The trigger of a paint spray gun draws the paint needle back through a collar on the needle, and a spring behind the collar shuts it again; 20,000 collars are needed a year. Taking the collar's front face as datum, the trigger bears there on both sides of a 4.5 mm slot; the needle is 3.53 mm thick from 0.5 to 7 mm behind it, then steps up to 3.9 mm; a fixed guide bore of 6.5 mm begins at 17.4 mm; and the spring, 4.3 mm inside and 6.1 mm outside, begins at 28.4 mm. The collar slides 3.7 mm, takes up to 267 N backward from the trigger and 30 N forward from the spring, and must not shift on the needle when the trigger snaps back, an estimated 220 N.

Trigger and spring load the collar in opposite directions, so it has two holds on the needle. Its 3.5 mm bore is pressed on the 3.53 mm seat; at only 0.012 mm tight this should hold about 900 N against the forward push, still to be tested. For the backward push, the floor of a 4.1 mm counterbore meets the needle's step, at 267 / 2.16 mm² = 124 MPa.

It is turned from brass C360, which slides well in the guide. The outside is 6.4 mm, 0.1 mm under the guide bore, and the 28.4 mm length keeps 11 mm inside the guide at rest. The front face is 6.1 mm across, so it overlaps the trigger's slot by 0.8 mm on each side. The counterbore clears the needle's tail and leaves a rear rim from 4.1 to 6.4 mm, which carries the whole width of the spring.

CAD program (FreeCAD, mm):

```python
"""Needle collar."""

import FreeCAD as App
import Part
from FreeCAD import Vector

NEEDLE_D = 3.5
NEEDLE_TAIL = 3.9
COLLAR_X = 59.6
COLLAR_FIT = 7
COLLAR_END = 88

length = COLLAR_END - COLLAR_X
profile = Part.makePolygon([
    Vector(0, 0, 0),
    Vector(6.1 / 2, 0, 0),
    Vector(6.4 / 2, 0, 0.3),
    Vector(6.4 / 2, 0, length),
    Vector(0, 0, length),
    Vector(0, 0, 0),
])
collar = Part.Face(profile).revolve(Vector(0, 0, 0), Vector(0, 0, 1), 360)

bore = Part.makeCylinder(NEEDLE_D / 2, length)
counterbore = Part.makeCylinder(
    (NEEDLE_TAIL + 0.2) / 2, length - COLLAR_FIT, Vector(0, 0, COLLAR_FIT)
)  # its floor meets the needle's shoulder
collar = collar.cut(bore).cut(counterbore)

result = collar
Part.show(result)
```
